A shaft that slides inside a closed vacuum tube needs a soft rear stop, so that metal never strikes metal. One per machine, 12 a year.

The stop rides on the flat rear face of the shaft's end piece. From the middle of that face rises a boss, 10 mm across and 2 high. On the boss sit a washer, 12 x 1.6, and an M6 cap screw with a head 10 across and 6 high. This screw clamps the shaft's pieces together and must not loosen. A small set screw opens in the same face, its hole starting 10 from the axis, and must stay in reach.

With the shaft at home, the tube's flat end wall is 15 from the face. The stop should touch it after 4 of overrun. Magnets push the shaft, with 133 N at most. Expect 1e-6 mbar and bakes at 100 °C.

The length follows from the gap: 15 - 4 = 11. The screw's head ends 2 + 1.6 + 6 = 9.6 from the face, so a ring round it stands 1.4 further out and meets the wall first.

PEEK is softer than the steel wall, gives off little gas in vacuum and stands the bake. The ring is turned from rod.

The screw already there can hold it. An inner lip, 10.2 in bore, fits over the boss and is trapped under the washer. It is 1.9 thick against the boss's 2, so the washer clamps metal; plastic in that joint would creep and let the screw loosen.

Beyond the lip the bore is 12.6, which clears the washer. The outside is 18, which leaves the set screw open and a wall of 2.7. At 133 N that wall carries 133/130 mm² = 1 MPa.

The model, in build123d:

```python
"""Rear bumper. Its lip is trapped under the support screw's washer, which bears on metal."""

from build123d import *

EDGE = 0.5
BUMPER_D, BUMPER_BORE, BUMPER_L = 18, 12.6, 11
BUMPER_LIP_BORE, BUMPER_LIP_T = 10.2, 1.9
BELOW = (Align.CENTER, Align.CENTER, Align.MAX)


def up(height):
    return Pos(0, 0, height)


def drill(diameter, depth):
    Cylinder(diameter / 2, depth, align=BELOW, mode=Mode.SUBTRACT)


def plain_ring(outside, bore, length):
    with BuildPart() as ring:
        with BuildSketch():
            Circle(outside / 2)
            Circle(bore / 2, mode=Mode.SUBTRACT)
        extrude(amount=length)
    return ring.part


with BuildPart() as bumper:
    add(plain_ring(BUMPER_D, BUMPER_LIP_BORE, BUMPER_L))
    chamfer(bumper.edges().filter_by(GeomType.CIRCLE).group_by(SortBy.RADIUS)[-1], EDGE)
    with Locations(up(BUMPER_L)):
        drill(BUMPER_BORE, BUMPER_L - BUMPER_LIP_T)

result = bumper.part
```
